Two LEDs at the back of a drive tray have to be seen at its front. Datum: rail's front end y 0, tray's mid-height z 0, x from the tray's centre.

The LEDs shine forward from y 127.2, at x −36.0, z −0.1 and 3.7. The front windows, 2.0 wide and 2.6 mm high, are flush at y −7, x −35.1, z −2.1 and 2.1; upper LED to upper window.

Between them the light runs in a channel inside the left rail, 1.7 mm deep from x −35.1 and open to the drive, z −1.2 to 4.8. The height may change only between y 4.5 and 14.5, where the rail is open down to z −2.5, and in front of y 9 to z −5.1. From y 9 to 11.35 a flange closes the channel's open side, so the pipes may bend toward the drive's side only in front of it. The channel is loaded from the front, where its lower side slopes up from z −2.0 at y 14.8 to −1.2 at y 17.8, to squeeze in what snaps. At y 88.3 it has an opening 4.2 mm long and 1.3 mm high above and below, each behind a 1 mm lip, for retention. A relief 0.4 mm deep in its floor, at y 60, is free for a gate mark. Build 200,000 sets a year, without glue.

Handling two loose rods would double the work, so both pipes are one moulding in clear polycarbonate, from a polished tool. Three bridges, 2 mm wide, join them.

Each pipe is 1.5 × 1.8 mm in the rail and grows to 1.8 × 2.4 mm in its window. The change of height is an S of two arcs; the larger step, 2 mm over 10 mm, gives a radius of about 13 mm, gentle enough to keep most light inside.

The gate is on the middle bridge, so both pipes fill alike and the melt meets again only in the other bridges, out of the light's way. That bridge is set back 0.5 mm, which lets the gate mark slide along the channel.

Ears 0.7 mm high and 0.6 mm thick snap behind the lips. As drawn they are square and stand 7.0 mm across, but the channel's mouth is only 6.8 mm high where its slope begins, so they must be pinched to enter. The lower ear needs a 0.4 mm chamfer at its rear corner: 6.6 mm then enters, and the slope does the rest. The upper ear can stay square. The front tips have a 0.2 mm chamfer to find the windows.

The part in CadQuery (millimetres):

```python
"""Light pipe."""

import cadquery as cq

PLAY = 0.2
SNUG = 0.05  # the play of what locates
BAY_W = 70.2
RAIL_L, RAIL_H, RAIL_T = 126.2, 15, 3
RAIL_IN = BAY_W / 2
TOP = RAIL_H / 2
FLANGE_FRONT = 9
PIPE_T, PIPE_H, PIPE_Z = 1.5, 1.8, (-0.1, 3.7)
PIPE_DROP_Y, PIPE_SHIFT_Y = (14.5, 4.5), (FLANGE_FRONT, 0)
CHANNEL_DEPTH = 1.7
PIPE_BACK = SNUG - RAIL_IN - CHANNEL_DEPTH
BRIDGE_Y, BRIDGE_W = (22, 60, 118), 2
BRIDGE_Z = (PIPE_Z[0] + PIPE_H / 2, PIPE_Z[1] - PIPE_H / 2)
GATE_SUNK = 0.5
CLIP_Y = 88.3
CLIP_L = 4.2
CLIP_T = 1
EAR_H, EAR_T, TIP_LEAD = 0.7, CHANNEL_DEPTH - CLIP_T - 2 * SNUG, 0.2
LED_X, LED_Z, LED_W, LED_H = -35.1, 2.1, 2, 2.6
BEZEL_FRONT = -7


def along(x):
    """The workplane at x, with y and z as its axes."""
    return cq.Workplane("YZ", origin=(x, 0, 0))


def about(middle, size):
    return middle - size / 2, middle + size / 2


def jog(line, y0, v0, y1, v1):
    """An S of two arcs that continues the line, level at both ends."""
    middle = ((y0 + y1) / 2, (v0 + v1) / 2)
    return line.tangentArcPoint(middle, relative=False).tangentArcPoint((y1, v1), relative=False)


def pipe_view(plane, rear, front, bend_y):
    """One view of a light pipe, as (y, v): its limits in the rail, an S, its limits in the bezel."""
    line = (
        plane.moveTo(bend_y[0], rear[0])
        .lineTo(RAIL_L, rear[0])
        .lineTo(RAIL_L, rear[1])
        .lineTo(bend_y[0], rear[1])
    )
    line = (
        jog(line, bend_y[0], rear[1], bend_y[1], front[1])
        .lineTo(BEZEL_FRONT, front[1])
        .lineTo(BEZEL_FRONT, front[0])
        .lineTo(bend_y[1], front[0])
    )
    return jog(line, bend_y[1], front[0], bend_y[0], rear[0]).close()


part = (
    along(PIPE_BACK)
    .pushPoints([(y, sum(PIPE_Z) / 2) for y in BRIDGE_Y])
    .rect(BRIDGE_W, PIPE_Z[1] - PIPE_Z[0])
    .extrude(RAIL_T)
)
for z, led_z in zip(PIPE_Z, (-LED_Z, LED_Z)):
    side = pipe_view(along(PIPE_BACK), about(z, PIPE_H), about(led_z, LED_H - PLAY), PIPE_DROP_Y)
    part = part.union(side.extrude(RAIL_T))

above = pipe_view(
    cq.Workplane("YX"), (PIPE_BACK, PIPE_BACK + PIPE_T), about(LED_X, LED_W - PLAY), PIPE_SHIFT_Y
)
part = part.intersect(above.extrude(TOP, both=True))
part = part.faces("<Y").edges().chamfer(TIP_LEAD)

# Ears that snap behind the rail's lips
part = part.union(
    along(PIPE_BACK)
    .pushPoints([(CLIP_Y, z + way * (PIPE_H + EAR_H) / 2) for z, way in zip(PIPE_Z, (-1, 1))])
    .rect(CLIP_L - 2 * PLAY, EAR_H)
    .extrude(EAR_T)
)

# The middle bridge is set back, so that the gate's vestige slides clear of the rail
part = part.cut(
    along(PIPE_BACK)
    .center(BRIDGE_Y[1], sum(BRIDGE_Z) / 2)
    .rect(BRIDGE_W, BRIDGE_Z[1] - BRIDGE_Z[0])
    .extrude(GATE_SUNK)
)

result = part
```
